Please design the shaft that takes torque from a gearhead to a track sprocket and keeps the track's pull off the gearhead. All positions run outward from the hull's side.

- Gearhead shaft: 12 mm, ending at 27, with a 4 mm key from 9 to 25.
- Ball bearings, 20 bore: at 13 to 25 and 32 to 44, with a loose sleeve between them.
- Seal sleeve, 20.04 bore: 44 to 53.
- Sprocket hub, 20.04 bore: 53 to 66, with a keyway for a 6 × 6 × 12 key. A cap bears on its outer face.

Torque is 15 Nm, 30 at peak, both ways. The track pulls with 421 N at 45. The whole row must be clamped so that nothing creeps. Wet and muddy outside the seal. 60 a year.

The gearhead's shaft enters a blind 12.03 mm socket, 22 mm deep, so the new shaft runs in its own bearings and the gearhead only turns it. The pull acts 7 mm from the middle of the outer bearing, which makes just 421 × 0.007 = 2.9 Nm of bending.

I turn it from C45. A 25 mm collar from 9 to 13 stops the inner bearing. The rest is 20.01 mm, a light press in the bearings and a sliding fit in seal sleeve and hub. It ends at 65.5, half a millimetre inside the hub, so an M6 screw in its end pulls the cap onto the hub and clamps the row against the collar.

The socket's keyway is slotted and needs somewhere to run out. A 5 mm cross hole at 28 gives that, and it lies between the bearings, under the sleeve. Around the socket the torsion is about 22 MPa at 30 Nm, before the keyway's notch. The outer keyslot runs out through the shaft's end.

CAD program (CadQuery, mm):

```python
"""Drive shaft."""

import cadquery as cq

run_fit = 0.03
b6004_bore = 20
gearhead_shaft = 12
gearhead_key = 4
drive_bearings = (13, 32)
runner_d = 25
web_in = 53
web_out = 66
key_w = 6
key_sunk = 3.5
keyslot_l = 20
drive_d = b6004_bore + 0.01  # k6
shaft_thread = 14
start, end = 9, web_out - 0.5
socket_d, socket_end = gearhead_shaft + run_fit, 31
chamfer = 0.4

# a keyway in a blind socket, which runs out into a cross hole
key_reach = 7.8
key_end = 28
key_relief = 5
keyslot_z = web_in + (keyslot_l - key_w) / 2

# The (radius, z) corners of the turned shaft and its socket, with the edges broken.
half_section = [
    (runner_d / 2 - chamfer, start),
    (runner_d / 2, start + chamfer),
    (runner_d / 2, drive_bearings[0] - chamfer),
    (runner_d / 2 - chamfer, drive_bearings[0]),
    (drive_d / 2, drive_bearings[0]),
    (drive_d / 2, end - chamfer),
    (drive_d / 2 - chamfer, end),
    (0, end),
    (0, socket_end),
    (socket_d / 2, socket_end),
    (socket_d / 2, start + chamfer),
    (socket_d / 2 + chamfer, start),
]
shaft = cq.Workplane("XZ").polyline(half_section).close().revolve(360, (0, 0), (0, 1))

# a keyway along +x in the socket
keyway = (
    cq.Workplane("XY", origin=(key_reach / 2, 0, start))
    .rect(key_reach, gearhead_key)
    .extrude(key_end - start)
)
relief = (
    cq.Workplane("YZ", origin=(0, 0, key_end))
    .circle(key_relief / 2)
    .extrude(2 * key_reach)
)

keyslot = (
    cq.Workplane("YZ", origin=(b6004_bore / 2 - key_sunk, 0, keyslot_z))
    .slot2D(keyslot_l, key_w, 90)
    .extrude(key_w)
)
thread_hole = cq.Workplane("XY", origin=(0, 0, end)).circle(6 / 2).extrude(-shaft_thread)

result = shaft.cut(keyway).cut(relief).cut(keyslot).cut(thread_hole)
```
